The worm shaft of a slew drive ends in a hexagon for turning it by hand. I want a lid over it that a fitter can take off with one key and that keeps out a water jet.

It sits in a round recess of 94 mm, 5 mm deep, in the steel end cap. From the recess's floor: the hexagon, 34 mm over its corners, turns with the shaft and stands 8 mm up, in the middle of a 50 mm bore. Four M6 threads lie on an 80 mm circle. An O-ring of 60 × 2 lies in a groove in the floor and needs a flat face over it. Socket screw heads are 10 mm across. It gets knocks and mud, but no load. Yearly need: 500.

Its recess is round, so the lid is turned from a sawn slug of C45, dome first and then the joint face and hollow. Steel takes the knocks, and at 500 a year a turned part needs no tool of its own.

The flange is 93.6 mm across, 0.4 under the recess, and 5 mm thick, so it finishes flush with the end cap. Its flat underside covers the O-ring. Four 6.6 mm holes take the M6 screws.

The hollow is 42 mm wide and 10 mm deep, which leaves 4 mm round the hexagon's corners and 2 mm over its end. The crown above it is 4 mm thick, for 14 mm in all. The dome starts at 68 mm diameter, just inside the screw heads, and slopes to a rounded top, so mud washes off.

The lid lies flush with only 0.2 mm round it, and once mud has packed that gap the sloping dome gives no grip to pull on. So the flange has two M6 threads right through, opposite each other on the 80 mm circle and midway between screw holes: two of the lid's own screws jack it off the recess's floor with the same 5 mm key. The screws are M6 × 16 and reach 11 mm through the flange, enough to lift it out of the 5 mm recess. The two threads lie outside the O-ring, so they let no water in, and are packed with grease against mud and rust.

The model, in FreeCAD:

```python
"""Cover."""

from math import cos, radians, sin, tan
import FreeCAD as App
import Part
from FreeCAD import Vector

EDGE = 1  # radius of inner corners; chamfers are half of it
CAP_BORE_D = 50
COVER_D, COVER_FLANGE, COVER_HEIGHT, COVER_DOME_D, COVER_TOP_D, COVER_WALL, COVER_PLAY = 94, 5, 14, 68, 48, 4, 0.4
COVER_SCREW_D = 6
COVER_SCREW_R = 40
SCREWS = {6: (1, 10, 5, 6.6, 11), 10: (1.5, 16, 8, 11, 18), 12: (1.75, 18, 10, 13.5, 20), 16: (2, 24, 14, 17.5, 26),
          20: (2.5, 30, 17, 22, 33)}


def polar(r, angle, z=0):
    return Vector(r * cos(radians(angle)), r * sin(radians(angle)), z)


def outline(corners):
    """A closed face in XZ through corners (u, v), or (u, v, radius) where one is rounded; the last one is sharp."""
    points = [Vector(c[0], 0, c[1]) for c in corners]
    edges = []
    start = points[-1]
    for i, corner in enumerate(corners):
        p = points[i]
        if len(corner) == 3:
            radius = corner[2]
            back = (points[i - 1] - p).normalize()
            ahead = (points[(i + 1) % len(points)] - p).normalize()
            half = back.getAngle(ahead) / 2
            length = radius / tan(half)
            middle = p + (back + ahead).normalize() * (radius / sin(half) - radius)
            first, last = p + back * length, p + ahead * length
            edges.append(Part.LineSegment(start, first).toShape())
            edges.append(Part.Arc(first, middle, last).toShape())
            start = last
        else:
            edges.append(Part.LineSegment(start, p).toShape())
            start = p
    return Part.Face(Part.Wire(edges))


COVER_SCREWS = [polar(COVER_SCREW_R, a) for a in range(45, 360, 90)]
JACK_THREADS = [polar(COVER_SCREW_R, a) for a in (90, 270)]


def cover_outside():
    """The cover's section from its crown to its rim."""
    r = (COVER_D - COVER_PLAY) / 2
    return [(0, COVER_HEIGHT), (COVER_TOP_D / 2, COVER_HEIGHT, COVER_WALL), (COVER_DOME_D / 2, COVER_FLANGE, EDGE),
            (r - EDGE / 2, COVER_FLANGE), (r, COVER_FLANGE - EDGE / 2), (r, EDGE / 2), (r - EDGE / 2, 0)]


def cover_inside():
    room, floor = CAP_BORE_D / 2 - COVER_WALL, COVER_HEIGHT - COVER_WALL
    return [(room + EDGE / 2, 0), (room, EDGE / 2), (room, floor, EDGE), (0, floor)]


# Closes the end cap over the worm's hexagon
cover = outline(cover_outside() + cover_inside()).revolve(Vector(0, 0, 0), Vector(0, 0, 1), 360)
cover = cover.cut([Part.makeCylinder(SCREWS[COVER_SCREW_D][3] / 2, COVER_HEIGHT, p) for p in COVER_SCREWS])
# M6 threads right through, drawn at their core; two of the cover's screws jack it off here
cover = cover.cut([Part.makeCylinder((COVER_SCREW_D - SCREWS[COVER_SCREW_D][0]) / 2, COVER_HEIGHT, p) for p in JACK_THREADS])

result = cover
Part.show(result)
```
